One half of an air cylinder's through-rod. It carries the load at its outer end and, with the opposite half, clamps the piston. The datum is its butt face on the piston, with lengths outward.
- The piston has a 12 mm seat, 32 mm long, outside that face. Inward runs an 8.2 mm hole, 23 mm long. The opposite rod begins there, tapped M8 to 15 mm.
- The joint is tightened to 12 N m. The butt pressure on the aluminium must stay below 160 MPa.
- Air must not leak through the piston; an O-ring, 9.5 x 1.5 mm, is available.
- The shank slides in a 12.02 mm bush and a lip seal.
- The load's shoulder is at 186.5 mm, then M10 x 1.25 to 208.5 mm.
- Fully drawn in, the seal's outer edge is at 179.5 mm. Spanner grips must stay outside it.
- Load 691 N, push and pull. Make 20,000 a year.

The shank is a sliding and sealing surface, so it starts as C45 piston rod bar, 12 f7, bought ground and hard chromed. Only the ends are cut.

The M8 stud is 35 mm long: 23 mm through the piston and 12 mm into the opposite rod. At 12 N m it pulls 12 / (0.2 x 0.008) = 7.5 kN. The butt edge is broken by only 0.15 mm, which keeps 54 mm² of contact and 139 MPa. A 7.4 mm relief at the stud's root lets the face seat flat and is still stronger than the thread.

The O-ring groove is centred 4 mm from the face, inside the piston's seat. Its 9.6 mm root squeezes the cord 20%.

At the outer end, four flats 10 mm across take a spanner. They run out in 30 degree ramps at 179.8 mm, just outside the seal. The ramps and the tapered shoulder lift the lip during assembly.

CAD program (CadQuery, mm):

```python
"""Stud rod."""

from math import radians, tan
import cadquery as cq

stroke, rod_d = 125, 12
lead_slope = tan(radians(30))
barrel_l = stroke + 39
cover_l = 27.5
spigot_l = 6.5
buffer_t = 1.5
buffer_face = spigot_l + buffer_t
piston_l = barrel_l - stroke - 2 * buffer_face
rod_bar = rod_d - 0.03  # piston rod bar 12 f7, bought ground, hard chromed and polished
rod_stand = 26  # ISO 15552: the shoulder stands this far from the mounting face when drawn in
rod_l = stroke + buffer_face + cover_l + rod_stand
thread_d = 10
thread_l = 22
thread_lead = 0.9
relief_d, relief_l = 8.2, 2.5
flats_af, flats_l, rod_edge, rod_lead = 10, 5, 0.5, 1
butt_edge, stud_relief_d, stud_relief_l = 0.15, 7.4, 2  # they leave the piston the widest face to bear on
stud_d = 8
stud_l = piston_l + 12
rod_ring_root = 9.6
rod_ring_groove = 2.1
rod_ring_z = 4


def turned(*corners):
    """A section of (diameter, z) corners, revolved about z."""
    return (
        cq.Workplane("XZ")
        .polyline([(d / 2, z) for d, z in corners])
        .close()
        .revolve(360, (0, 0), (0, 1))
    )


def groove(root, width, z):
    """The corners of an outside groove in the rod bar whose middle lies at z."""
    return [(rod_bar, z - width / 2), (root, z - width / 2), (root, z + width / 2), (rod_bar, z + width / 2)]


stud_profile = [
    (0, -stud_l),
    (stud_d - 2 * thread_lead, -stud_l),
    (stud_d, -stud_l + thread_lead),
    (stud_d, -stud_relief_l),
    (stud_relief_d, -stud_relief_l),
    (stud_relief_d, 0),
]
butt_profile = [(rod_bar - 2 * butt_edge, 0), (rod_bar, butt_edge)]
shoulder_profile = [(rod_bar, rod_l - rod_lead), (rod_bar - 2 * rod_edge, rod_l)]
thread_profile = [
    (relief_d, rod_l),
    (relief_d, rod_l + relief_l),
    (thread_d, rod_l + relief_l),
    (thread_d, rod_l + thread_l - thread_lead),
    (thread_d - 2 * thread_lead, rod_l + thread_l),
    (0, rod_l + thread_l),
]

rod = turned(
    *stud_profile,
    *butt_profile,
    *groove(rod_ring_root, rod_ring_groove, rod_ring_z),
    *shoulder_profile,
    *thread_profile,
)

# four spanner flats, which run out in ramps that lift the seal's lip
ramp_l = (rod_d - flats_af) / 2 / lead_slope
flat = (
    cq.Workplane("XZ")
    .polyline([
        (flats_af / 2, rod_l),
        (flats_af / 2, rod_l - flats_l),
        (rod_d / 2, rod_l - flats_l - ramp_l),
        (rod_d / 2, rod_l),
    ])
    .close()
    .extrude(rod_d / 2, both=True)
)
for angle in (0, 90, 180, 270):
    rod = rod.cut(flat.rotate((0, 0, 0), (0, 0, 1), angle))

result = rod
```
